- Takes torque from the planets of a nutrunner's last gear stage to its drive shaft: 200 N m, 245 N m at the drive's limit, both ways.
- Datum: the front face of the front bearing; z rearward.
- Two ball bearings, 40 × 52 × 7, at z = 0 to 7 and 49 to 56.
- Eight planets in two rows of four at radius 16.5, each 16 mm long over its two 11 mm thrust collars and 16.8 mm across its teeth, which stop 0.3 mm short of either end. Ring gear teeth, 46.3 mm across their tips, run from z = 7.2 to 48.8.
- Each pair of planets in line shares a hardened roller, 5 × 49.8, as its pin. Pins must be replaceable.
- A 19.8 mm sun enters from the rear, up to z = 11.9.
- The drive shaft enters from the front, up to z = 11: 22-tooth involute spline, module 1, 25 degrees, 24 mm outside.
- The next carrier begins at z = 57.5. A thrust spacer, 0.91 mm thick and 45.5 mm across, lies in front of it and leaves 0.09 mm of play.
- Runs in grease, 170 rpm; 400 a year.

Each planet loads its pin with 200 / 0.0165 / 8 = 1,515 N. A pin held only at its ends would span both rows, so I leave a 3.5 mm web between them as a third support. The carrier is one piece of tempered 42CrMo4, turned from bar, with no screwed joint between its cheeks.

Two crossed slots, 19.5 mm wide, mill four windows per row and leave four corner pillars. Each window is 16.2 mm long, so a planet has 0.2 mm of end play. The outside is 45.5 mm, 0.4 mm clear of the ring's tips all round.

The pin holes come within 1 mm of the rear bearing's seat. A press fit there would distort it, so the pins are tight at 4.98 mm in front cheek and web, and free at 5.01 mm in the rear cheek. A 3 mm hole in front of each pin lets a punch drive it out from the front. The spline is broached through the front cheek into the open windows.

CAD program (build123d, mm):

```python
"""Output carrier. A one-piece cage with a web between two rows of planets, so that each pin is held at three places: at 200 N m it sees 225 MPa and sags 0.01.
The pins are tight in front cheek and web only, which leaves the rear bearing's seat round, and can be knocked out from the front."""

import math
from build123d import *

# Stations (Z_...) count from the tip of the spindle's square drive; the solid itself starts at z = 0, the front bearing's front face
Z_RING = 355
Z_CASE = 387
LEAD = 0.5  # lead-in chamfers
BEARING_GRIP = 0.01
SEAT = 5  # depth of the counterbores that centre the housings
END_ROOM = 0.2  # how far the pins end inside the rear face
CARRIER_BEARING = (40, 52, 7)  # 61808 C3, which keeps its play on a k5 seat
PLANETS, PLANET_R = 4, 16.5
PLANET_L = 16
PIN_PRESS_D = 4.98
PIN_PUSH_D = 5.01
KNOCK_OUT_D = 3
REAM_STOCK = 0.2
OUTPUT_PIN_L = 49.8
CARRIER_D = 45.9
CHEEK_T = 3.5
CAGE_D, CAGE_SHOULDER_D, CAGE_BORE = 45.5, 43.5, 25
CAGE_SEAT_D = CARRIER_BEARING[0] + BEARING_GRIP
WINDOW_W, WINDOW_CORNER = 19.5, 2.4
END_PLAY = 0.1
Z_CAGE = Z_RING - SEAT - CARRIER_BEARING[2]
Z_CAGE_BEARING = Z_CASE + SEAT
Z_CAGE_END = Z_CAGE_BEARING + CARRIER_BEARING[2] + 0.5
WINDOW_H, Z_WINDOW = PLANET_L + 2 * END_PLAY, 354.5
Z_WINDOWS = (Z_WINDOW, Z_WINDOW + WINDOW_H + CHEEK_T)
Z_OUTPUT_PIN = Z_CAGE_END - END_ROOM - OUTPUT_PIN_L
SPLINE_MODULE, SPLINE_TEETH, SPLINE_ANGLE, SPLINE_SHIFT = 1, 22, 25, 0
SPLINE_BORE, SPLINE_HUB_ROOT = 21, 24.4


def polar(radius, angle):
    return radius * math.cos(math.radians(angle)), radius * math.sin(math.radians(angle))


PLANET_SPOTS = [polar(PLANET_R, k * 360 / PLANETS) for k in range(PLANETS)]


def step_chamfer(height):
    return LEAD if height >= 1.5 else 0.3 if height >= 0.8 else 0


def lands(origin, start, *steps, inside=False, ends=(LEAD, LEAD)):
    """Corners (r, z) of a turned face, with z counted from the station origin. Each step is (diameter, station at which it ends);
    a pair of diameters is a taper. Proud corners are chamfered, the two ends by ends."""
    sign, corners = -1 if inside else 1, []
    radii = [tuple(v / 2 for v in d) if isinstance(d, tuple) else (d / 2, d / 2) for d, _ in steps]
    for k, ((r0, r1), (_, end)) in enumerate(zip(radii, steps)):
        c0 = ends[0] if k == 0 else step_chamfer(sign * (r0 - radii[k - 1][1]))
        c1 = ends[1] if k == len(steps) - 1 else step_chamfer(sign * (r1 - radii[k + 1][0]))
        for r, z in ((r0 - sign * c0, start), (r0, start + c0), (r1, end - c1), (r1 - sign * c1, end)):
            if not corners or math.dist(corners[-1], (r, z - origin)) > 1e-6:
                corners.append((r, z - origin))
        start = end
    return corners


def half_section(outside, inside=None):
    with BuildSketch(Plane.XZ) as section:
        with BuildLine():
            Polyline(*outside, *(inside or [(0, outside[0][1]), (0, outside[-1][1])])[::-1], close=True)
        make_face()
    return section.sketch


def tap_drill(d):
    return {2.5: 2.05, 3: 2.5, 4: 3.3, 5: 4.2, 8: 6.8, 10: 8.5}[d]


def ream_drill(d):
    return round(d - REAM_STOCK, 1)


def drilled_depth(d, depth):
    """How deep the drill goes, from the face, for a thread or a reamed hole of that depth."""
    return depth + max(0.4 * d, 1.2)


def blind_hole(d, depth, drill):
    """Section of a tapped or reamed hole that goes down from z = 0, with the drilled hole and its point under it."""
    full = drilled_depth(d, depth)
    return half_section([(d / 2, 0), (d / 2, -depth), (drill / 2, -depth), (drill / 2, -full), (0, -full - 0.3 * drill)], [(0, 0)])


def blind_tool(d, depth, drill=None):
    with BuildPart() as tool:
        revolve(blind_hole(d, depth, drill or tap_drill(d)), axis=Axis.Z)
    return tool.part


def reamed_tool(d, depth):
    return blind_tool(d, depth, ream_drill(d))


def on_face(z, spots, down=False):
    """Places on a face square to the axis; down: the face looks towards the nose."""
    return [Location((x, y, z), (180 * down, 0, 0)) for x, y in spots]


def flank_angle(r, module, teeth, angle, shift, thinned):
    """Half the angle, in degrees, that an involute tooth spans at radius r."""
    alpha, pitch_r = math.radians(angle), module * teeth / 2
    roll = math.acos(min(pitch_r * math.cos(alpha) / r, 1))
    thick = module * (math.pi / 2 + 2 * shift * math.tan(alpha)) - thinned
    return math.degrees(thick / 2 / pitch_r + math.tan(alpha) - alpha - math.tan(roll) + roll)


def toothed(root_d, tip_d, module, teeth, angle, shift, thinned):
    """Outline of involute teeth, one of them on +x."""
    root, tip = root_d / 2, tip_d / 2
    foot = max(root, module * teeth / 2 * math.cos(math.radians(angle)))
    flank = [(r, flank_angle(r, module, teeth, angle, shift, thinned)) for r in (foot + (tip - foot) * f for f in (0, 0.1, 0.35, 0.65, 1))]
    low, high, pitch = flank[0][1], flank[-1][1], 360 / teeth
    tooth = [Edge.make_spline([Vector(polar(r, side * a)) for r, a in flank]) for side in (-1, 1)]
    tooth += [Edge.make_line(polar(root, side * low), polar(foot, side * low)) for side in (-1, 1) if foot > root]
    tooth.append(Edge.make_three_point_arc(polar(tip, -high), (tip, 0), polar(tip, high)))
    tooth.append(Edge.make_three_point_arc(polar(root, low), polar(root, pitch / 2), polar(root, pitch - low)))
    return Face(Wire([edge.rotate(Axis.Z, k * pitch) for k in range(teeth) for edge in tooth]))


SPLINE_HUB_FORM = (SPLINE_BORE - 0.2, SPLINE_HUB_ROOT, SPLINE_MODULE, SPLINE_TEETH, SPLINE_ANGLE, SPLINE_SHIFT, -0.02)
CAGE_OUTSIDE = lands(Z_CAGE, Z_CAGE, (CAGE_SEAT_D, Z_RING - SEAT), (CAGE_SHOULDER_D, Z_RING - SEAT + 1), (CAGE_D, Z_CAGE_BEARING - 1), (CAGE_SHOULDER_D, Z_CAGE_BEARING), (CAGE_SEAT_D, Z_CAGE_END))
CAGE_INSIDE = lands(Z_CAGE, Z_CAGE, (SPLINE_BORE, Z_WINDOW), (CAGE_BORE, Z_CAGE_END), inside=True)


def planet_windows(z):
    """Four windows that start at z, as two bars that cross."""
    with BuildPart() as windows:
        for plane in (Plane.XZ, Plane.YZ):
            with BuildSketch(plane):
                with Locations((0, z + WINDOW_H / 2)):
                    RectangleRounded(WINDOW_W, WINDOW_H, WINDOW_CORNER)
            extrude(amount=CARRIER_D, both=True)
    return windows.part


length = Z_CAGE_END - Z_CAGE
with BuildPart() as cage:
    revolve(half_section(CAGE_OUTSIDE, CAGE_INSIDE), axis=Axis.Z)
    for z in Z_WINDOWS:
        add(planet_windows(z - Z_CAGE), mode=Mode.SUBTRACT)
    extrude(toothed(*SPLINE_HUB_FORM), amount=Z_WINDOW - Z_CAGE + 1, mode=Mode.SUBTRACT)
    with Locations(*on_face(length, PLANET_SPOTS)):
        add(reamed_tool(PIN_PRESS_D, Z_CAGE_END - Z_OUTPUT_PIN), mode=Mode.SUBTRACT)
        Hole(PIN_PUSH_D / 2, Z_CAGE_END - Z_WINDOWS[1] - WINDOW_H + 1)
        Hole(KNOCK_OUT_D / 2)

result = cage.part
```
